The plate that carries the moving contacts of a two-speed button, 80,000 a year. x is from its centre, z from the top of the switch's cover.

- Plunger, 7.6 mm wide along x, presses at x 0, z −2; stroke 6 mm.
- Guide slot: 23.7 x 4.7 mm.
- Contact bridges, 1 mm thick, at x −7.5 (slow, underside at z −14.9) and 7.5 (fast, −13.4); a 2 mm step bar at x 0 (−15.3). All are 5.4 mm wide with a 4.1 mm waist and lift when they land.
- Springs above them, 4 mm wide: 8 mm long on the bridges, 8.5 mm on the bar, 2.4 mm pips.
- Return spring, 4.3 mm wide, below x 0 from z −17.4.
- Interlock rocker: pivot at x 16, z −22.15; tip radius 1.5 mm at x 4.5. It meets the pusher after 3.25 mm and may push back with 50 N.

250 V; no lubricant.

It slides dry between live parts, so it is flame-retardant, glass-filled PBT. The mould parts in the plate's middle plane, which keeps gate and parting line off the two broad sliding faces. At 4.4 mm thick it has 0.15 mm of play a side.

Each bar sits in a window 4.4 mm wide, just over its waist. Higher up the window widens to 5.7 mm. The bar goes in there, drops to its seat and is trapped by its shoulders once the spring is in. Pips locate the springs.

The foot reaches x 5.5, just past the rocker's tip. Beyond that the underside steps up to z −15. At full stroke a full-depth foot would stand at −23.4 and strike the tilted rocker, whose top is at about −22.7 there.

Where two wide openings overlap, the post between them is 1.8 mm: 50 / (1.8 x 4.4) = 6.3 MPa if it took the whole load. Chamfers of 0.6 mm lead the foot into its well. A second pair does the same for the stepped-up underside, which follows the foot into the well at z −20 after 5 mm. The program cuts both pairs before the windows. The sill under the step bar lies 0.3 mm lower than that underside: with the windows cut first, it would take the second pair and keep only 3.2 mm of its 4.4 mm seat.

CAD program (CadQuery, mm):

```python
"""Pusher."""

from math import radians, tan
import cadquery as cq

DRAFT = 0.6
PLAY = 0.15
PITCH = 32
SLOW = 3.7
STEP = 4.7
FAST = 5.2
BARB_H = 2
DECK = -20
PUSHER_L, PUSHER_T, PUSHER_FOOT, POLE, LOADING, LEAD_IN = 23.4, 4.4, -17.4, 7.5, 5, 0.6
BRIDGE_T = 1
TIP_H = 0.7
BRIDGE_W = 5.4
WAIST = 4.1
BAR_T = 2
PIP_D = 2.4
SLOW_SEAT, FAST_SEAT, STEP_SEAT = DECK + 2 * TIP_H + SLOW, DECK + 2 * TIP_H + FAST, DECK + STEP
ROCKER_ARM = 11.5
FITTED = {"Contact spring": 8, "Step spring": 8.5}


def drafted_window(w, h, x, z):
    """A window of w x h at the plate's middle, widening to the cheek by the draft angle."""
    spread = PUSHER_T * tan(radians(DRAFT))
    return (
        cq.Workplane("ZX", origin=(x, -PUSHER_T / 2, z))
        .rect(h + spread, w + spread)
        .extrude(PUSHER_T / 2, taper=DRAFT)
    )


def pusher(profiles, windows, foot, soles=1):
    """A plate whose windows are narrow where a bridge's waist runs and wide where it goes in, with pips for the springs."""
    body = cq.Workplane("XZ")
    for points in profiles:
        body = body.union(cq.Workplane("XZ").polyline(points).close().extrude(PUSHER_T / 2, taper=DRAFT))
    # Before the windows are cut: the step bar's sill is lower than the stepped-up underside
    lowest = body.faces("<Y").edges("|X").sort(lambda e: e.Center().z)[:soles]
    body = lowest.chamfer(LEAD_IN)  # the edges of the foot and the underside, to lead them into the well

    for x, seat, height in windows:
        body = body.cut(drafted_window(WAIST + 2 * PLAY, height, x, seat + height / 2))
        body = body.cut(drafted_window(BRIDGE_W + 2 * PLAY, 2.6, x, seat + LOADING))
    body = body.mirror("XZ", union=True)

    for x, z in [(x, seat + height) for x, seat, height in windows] + [(0, foot)]:
        body = body.union(cq.Workplane("XY", origin=(x, 0, z - 0.8)).circle(PIP_D / 2).extrude(1))
    return body


windows = [
    (-POLE, SLOW_SEAT, BRIDGE_T + FITTED["Contact spring"]),
    (0, STEP_SEAT, BAR_T + FITTED["Step spring"]),
    (POLE, FAST_SEAT, BRIDGE_T + FITTED["Contact spring"]),
]
end, heel, toe = PUSHER_L / 2, PITCH / 2 - ROCKER_ARM + 1, FAST_SEAT - 1.6
profiles = [
    [(-end, PUSHER_FOOT + LEAD_IN), (LEAD_IN - end, PUSHER_FOOT), (heel, PUSHER_FOOT), (heel, -BARB_H), (-end, -BARB_H)],
    [(0, toe), (end - LEAD_IN, toe), (end, toe + LEAD_IN), (end, -BARB_H), (0, -BARB_H)],
]

result = pusher(profiles, windows, PUSHER_FOOT, soles=2)
```
